Lower outer shell of a pocket makeup compact. Datum: rim plane, above the hinge axis; y runs toward the hinge.

- Lid: heart 64.8 mm wide, from y −56 to +3. Axis 3.25 mm below the rim. Two knuckles, 7.8 wide and 3.8 across, at x ±15.8.
- At 145° open, the lid's rim plane passes 3.4 mm from the axis and its lobes reach 7.7 mm below it. Its arms must stop on planes from (y −0.9, z −7.0) to (0.3, −8.7), 78 N each.
- Two coiled pins, 1.05–1.15 mm free, 12 long, inner ends at x ±9.5. They must not turn here.
- Fixed ABS insert: at the hinge a 1.1 mm plate, flush with the rim; in front of y −3.4 a well, underside at z −5.5, with a 1.6 mm socket at y −41; a stub hangs to z −8.0.
- Must not tip when open: lid 12 g, 23 mm behind the axis; base 17 g, 22 mm in front.
- Glossy outside. Slides allowed, no lifters.
- 100,000 a year.

The lid's swing shapes this shell. Its lobes reach 7.7 mm below an axis that lies 3.25 mm down, so I make the base 11.3 mm high, which leaves 0.35 mm over the table. The back is rounded at 3.2 mm about the axis and bevelled below, inside the lid's 3.4 mm.

That bevel moves the flat underside 5.9 mm in front of the axis, where the open case would tip. A hollow heel under each slot puts the foot back under the axis, and its sloping top is the lid's stop.

I injection mould it in ABS with a 1.5 mm wall. The slots are 8.1 mm wide and open along the pull. Two slides core the 1.00 mm pin bores, which squeeze even the thinnest pin. The inner bores are blind and stop the pins.

On the floor stands a 1 mm weld rib. That is two thirds of the wall, so the glossy underside may show a faint sink mark. The cheeks that hold the pins are solid and about 3.3 mm thick, so the back of the lobes may sink more; the gate belongs near the hinge, to pack them. A 1.8 mm peg, drafted, bites about 0.05 mm a side into the insert's socket, and its end sets the insert's height.

The model, in FreeCAD:

```python
"""Base shell."""

import FreeCAD as App
import Part
from FreeCAD import Vector
from math import asin, cos, degrees, pi, radians, sin, tan

CASE = (-56, [(7, 26), (58, 35), (32, 39), (16, 76), (24, 80)], 0)
PAN = (-48.5, [(6, 23), (39, 46), (21.5, 35), (11, 66), (17, 85)], 3)
BASE_H = 11.3
EDGE_R = 6.5
WALL, SEAM, BLEND = 1.5, 0.1, 0.3  # rim of the shells, gap round the inserts, edge radius
DRAFT, RIB_DRAFT = 1, 0.5  # degrees
PLATE = 1.1
BOND = 0.1
TIP_Y = -51.6
THUMB_Y, THUMB_R, THUMB_W = -54.4, 17, 17  # thumb ledge at the base's tip
WELD_INSET, WELD_RIB, DIRECTOR = 2.8, 1, 0.4  # weld rib on the base's floor and its energy director
MELT = 0.3
PEG_Y = -41
PEG_D = 1.8
OPEN = 145
REACH, RIM_GAP = 3.4, 0.15  # axis under the lid's rim; the rims stay apart at the hinge and meet at the tip
DROP = REACH - RIM_GAP  # axis under the base's rim
HINGE_X, SLOT_W, SLOT_Y = 15.8, 8.1, -2.2
ARM_Y = 2.9
LAND_Z = -0.8
TAB_H = 1.5  # the flat back of the lid's arm reaches so far into the lid
HEEL_Y, HEEL_WALL = -7, 1.2  # under each slot a hollow heel stops the arm and keeps the open case from tipping
ROLL_R, ROLL_FROM = 3.2, 12  # the lid rolls round the lobes and lies clear of a bevel under them
CHEEK_X, CHEEK_Y, SLOT_WALL = 8.4, -2.2, 1.1
PIN_X = 9.5
CHEEK_D = 1
MOUTH_X = 21.8
MOUTH_D = 1.5
MOUTH_L = 2
PAN_H = 4
PAN_SUNK = 0.3
WELL_H = PAN_SUNK + PAN_H + BOND
UNDERSIDE = -WELL_H - PLATE
HEADROOM = BASE_H - WALL + UNDERSIDE  # between the base's floor and the insert's well
LAND = [
    (
        ARM_Y * cos(radians(OPEN)) + (REACH + z) * sin(radians(OPEN)),
        (REACH + z) * cos(radians(OPEN)) - ARM_Y * sin(radians(OPEN)) - DROP,
    )
    for z in (LAND_Z, TAB_H - BLEND)
]  # y and z of the stop's edges


def slope(angle):
    return tan(radians(angle))


def about_axis(angle, radius, drop=DROP):
    """A (y, z) point about the hinge axis, so many degrees back from straight up."""
    return radius * sin(radians(angle)), radius * cos(radians(angle)) - drop


def arc(start, middle, end):
    return Part.Arc(start, middle, end).toShape()


def lines(points):
    return Part.makePolygon(points).Edges


def between(low, high):
    """The solid between two outlines whose lines are parallel and whose arcs are coaxial."""
    faces = [Part.Face(Part.Wire(low)), Part.Face(Part.Wire(high))]
    for a, b in zip(low, high):
        a_start, a_end = a.valueAt(a.FirstParameter), a.valueAt(a.LastParameter)
        b_start, b_end = b.valueAt(b.FirstParameter), b.valueAt(b.LastParameter)
        if isinstance(a.Curve, Part.Circle):
            turn = degrees(a.LastParameter - a.FirstParameter)
            faces.append(Part.makeLine(a_start, b_start).revolve(a.Curve.Center, a.Curve.Axis, turn))
        else:
            faces.append(Part.Face(Part.makePolygon([a_start, a_end, b_end, b_start, a_start])))
    return Part.makeSolid(Part.makeShell(faces))


def block(x, y, width, length, z, height, taper):
    """A block centred on x and y that narrows from z on; a negative height goes down."""
    outlines = []
    for level, lean in ((z, 0), (z + height, abs(height) * slope(taper))):
        w, d = width / 2 - lean, length / 2 - lean
        corners = [(x - w, y - d), (x + w, y - d), (x + w, y + d), (x - w, y + d), (x - w, y - d)]
        outlines.append(lines([Vector(px, py, level) for px, py in corners]))
    return between(*outlines)


def across(edges):
    """A side view, drawn at x = -60, as a prism across the whole case."""
    return Part.Face(Part.Wire(edges)).extrude(Vector(120, 0, 0))


def both(shape):
    """A shape on the right and its mirror image on the left."""
    return Part.makeCompound([shape, shape.mirror(Vector(0, 0, 0), Vector(1, 0, 0))])


def heart(shape, inset, z, lean=0):
    """The edges of a heart; lean is what the draft has taken off it at this height."""
    tip, arcs, cleft = shape
    notch = cleft + inset if cleft else BLEND
    # Centre, radius, first and last heading of each arc of the right half
    runs = []
    x, y, way, last = 0, tip, 0, 0
    for radius, turn in arcs:
        x -= (radius - last) * sin(way)
        y += (radius - last) * cos(way)
        runs.append([x, y, radius - inset - lean, way, way + radians(turn)])
        way, last = way + radians(turn), radius
    # The last arc runs into the rounded cleft
    reach = last - inset + notch
    way = pi + asin(x / reach)
    runs[-1][-1] = way
    cleft_y = y - reach * cos(way) - notch - lean

    right = [
        (cx + r * sin(a), cy - r * cos(a))
        for cx, cy, r, start, end in runs
        for a in ((start + end) / 2, end)
    ]
    left = [(-px, py) for px, py in reversed(right)]
    points = [(0, tip + inset + lean)] + right[1:] + [(0, cleft_y)] + left[:-1]
    points = [Vector(px, py, z) for px, py in points]
    starts = [points[-1]] + points[1:-1:2]
    return [arc(*run) for run in zip(starts, points[::2], points[1::2])]


def plug(shape, inset, z, height, taper=DRAFT):
    """A heart that narrows away from z; a negative height goes down."""
    lean = abs(height) * slope(taper)
    return between(heart(shape, inset, z), heart(shape, inset, z + height, lean))


def dome(inset=0):
    """The outside of a shell, or with an inset the room in it."""
    body = plug(CASE, inset, 0, inset - BASE_H)
    edges = [e for e in body.Edges if e.BoundBox.ZMax < inset - BASE_H + 0.1]
    return body.makeFillet(EDGE_R - inset, edges)


def roll():
    """The back of the base from the side: rounded about the hinge axis, and bevelled below along the open lid."""
    first, last = about_axis(ROLL_FROM, ROLL_R), about_axis(OPEN, ROLL_R)
    top = (first[0] - 90 * cos(radians(ROLL_FROM)), first[1] + 90 * sin(radians(ROLL_FROM)))
    foot = (last[0] + 120 * cos(radians(OPEN)), last[1] - 120 * sin(radians(OPEN)))
    first, middle, last, foot, top = [
        Vector(-60, y, z) for y, z in (first, about_axis(90, ROLL_R), last, foot, top)
    ]
    return across([arc(first, middle, last)] + lines([last, foot, top, first]))


def slots(front=SLOT_Y):
    return both(block(HINGE_X, front + 6, SLOT_W, 12, 0, -BASE_H, RIB_DRAFT))


def heels():
    # The sloping land of each heel lies flat on the back of the open lid's arm
    top, low = LAND
    foot = low[0] - (BASE_H + low[1]) * slope(DRAFT)
    hollows = both(
        block(
            HINGE_X, foot - HEEL_WALL - 4, SLOT_W - 2 * HEEL_WALL, 8,
            -BASE_H, BASE_H + low[1], DRAFT,
        )
    )
    side = [(HEEL_Y, top[1]), (HEEL_Y, -BASE_H), (foot, -BASE_H), low, top, (HEEL_Y, top[1])]
    return across(lines([Vector(-60, y, z) for y, z in side])).common(slots(HEEL_Y)).cut(hollows)


def bore(drop, d, step_x, mouth_d):
    # Each pin goes in from the outside of its lobe, where the bore opens by a cone to a wider mouth
    points = [
        (PIN_X, 0), (30, 0), (30, mouth_d / 2 + (30 - step_x) * slope(RIB_DRAFT)), (step_x, mouth_d / 2),
        (step_x - BLEND, d / 2), (PIN_X, d / 2), (PIN_X, 0),
    ]
    profile = Part.Face(Part.makePolygon([Vector(x, y, -drop) for x, y in points]))
    return profile.revolve(Vector(0, 0, -drop), Vector(1, 0, 0), 360)


def cheek_bores():
    # The mouth is open to the back, so that it leaves no feather edge on the lobe
    outlines = []
    for x, lean in ((MOUTH_X, 0), (MOUTH_X + 8, 8 * slope(DRAFT))):
        r = (MOUTH_D + SEAM) / 2 + lean
        front_low, front_top = Vector(x, 0, -DROP - r), Vector(x, 0, -DROP + r)
        back_low, back_top = Vector(x, MOUTH_L, -DROP - r), Vector(x, MOUTH_L, -DROP + r)
        outlines.append(
            lines([front_low, back_low])
            + [arc(back_low, Vector(x, MOUTH_L + r, -DROP), back_top)]
            + lines([back_top, front_top])
            + [arc(front_top, Vector(x, -r, -DROP), front_low)]
        )
    return both(between(*outlines).fuse(bore(DROP, CHEEK_D, MOUTH_X, MOUTH_D)))


def scoop():
    """What the thumb ledge lacks of the heart's tip."""
    ledge = Part.makeCone(
        THUMB_R + 10 * slope(DRAFT),
        THUMB_R - 10 * slope(DRAFT),
        20,
        Vector(0, THUMB_Y + THUMB_R, -10),
        Vector(0, 0, 1),
    )
    return Part.makeBox(THUMB_W, 8, WALL, Vector(-THUMB_W / 2, TIP_Y - 8, -WALL)).cut(ledge)


def thumb_room():
    # Under its thumb ledge the base's tip is cut back to one wall
    return block(0, TIP_Y - WALL - 4, 30, 8, -WALL, -BASE_H, -RIB_DRAFT)


def weld_rib():
    floor, height = WALL - BASE_H, HEADROOM + MELT
    rib = plug(PAN, WELD_INSET, floor, height).cut(
        plug(PAN, WELD_INSET + WELD_RIB, floor + height, -height)
    )
    edges = [e for e in rib.Edges if e.BoundBox.ZMin > floor + height - 0.1]
    return rib.makeChamfer(DIRECTOR, edges)


def room():
    # From the thumb ledge's wall to one wall inside the bevel
    low, high = [
        ((ROLL_R - WALL - (z + DROP) * cos(radians(OPEN))) / sin(radians(OPEN)), z) for z in (-BASE_H, 0)
    ]
    points = [(TIP_Y, 0), (TIP_Y + BASE_H * slope(RIB_DRAFT), -BASE_H), low, high, (TIP_Y, 0)]
    side = across(lines([Vector(-60, y, z) for y, z in points]))
    # Hinge cheeks and the wall round each slot, under the insert's plate
    inner, outer = HINGE_X - SLOT_W / 2 - WALL, HINGE_X + SLOT_W / 2 + WALL
    front = SLOT_Y - SLOT_WALL
    outlines = []
    for z in (WALL - BASE_H, -PLATE):
        # The draft rounds the two inside corners
        r = (z + BASE_H) * slope(RIB_DRAFT)
        mid = r * cos(pi / 4)
        wall = [
            Vector(inner + r, CHEEK_Y, z), Vector(inner + r, front + r, z),
            Vector(outer - r, front + r, z), Vector(outer - r, CHEEK_Y, z),
        ]
        cheek = [
            Vector(outer, CHEEK_Y + r, z), Vector(CHEEK_X + 25 - r, CHEEK_Y + r, z),
            Vector(CHEEK_X + 25 - r, CHEEK_Y + 7 - r, z), Vector(CHEEK_X + r, CHEEK_Y + 7 - r, z),
            Vector(CHEEK_X + r, CHEEK_Y + r, z), Vector(inner, CHEEK_Y + r, z),
        ]
        outlines.append(
            [arc(cheek[-1], Vector(inner + mid, CHEEK_Y + mid, z), wall[0])]
            + lines(wall)
            + [arc(wall[-1], Vector(outer - mid, CHEEK_Y + mid, z), cheek[0])]
            + lines(cheek)
        )
    return dome(WALL).common(side).cut(both(between(*outlines)))


# The insert seats on the peg's end, which sets its height
peg = Part.makeCone(
    PEG_D / 2,
    PEG_D / 2 - HEADROOM * slope(RIB_DRAFT),
    HEADROOM,
    Vector(0, PEG_Y, WALL - BASE_H),
)

result = (
    dome()
    .common(roll())
    .cut(slots())
    .fuse(heels())
    .cut(room())
    .cut(scoop())
    .cut(thumb_room())
    .cut(cheek_bores())
    .fuse(weld_rib())
    .fuse(peg)
    .removeSplitter()
)
Part.show(result)
```
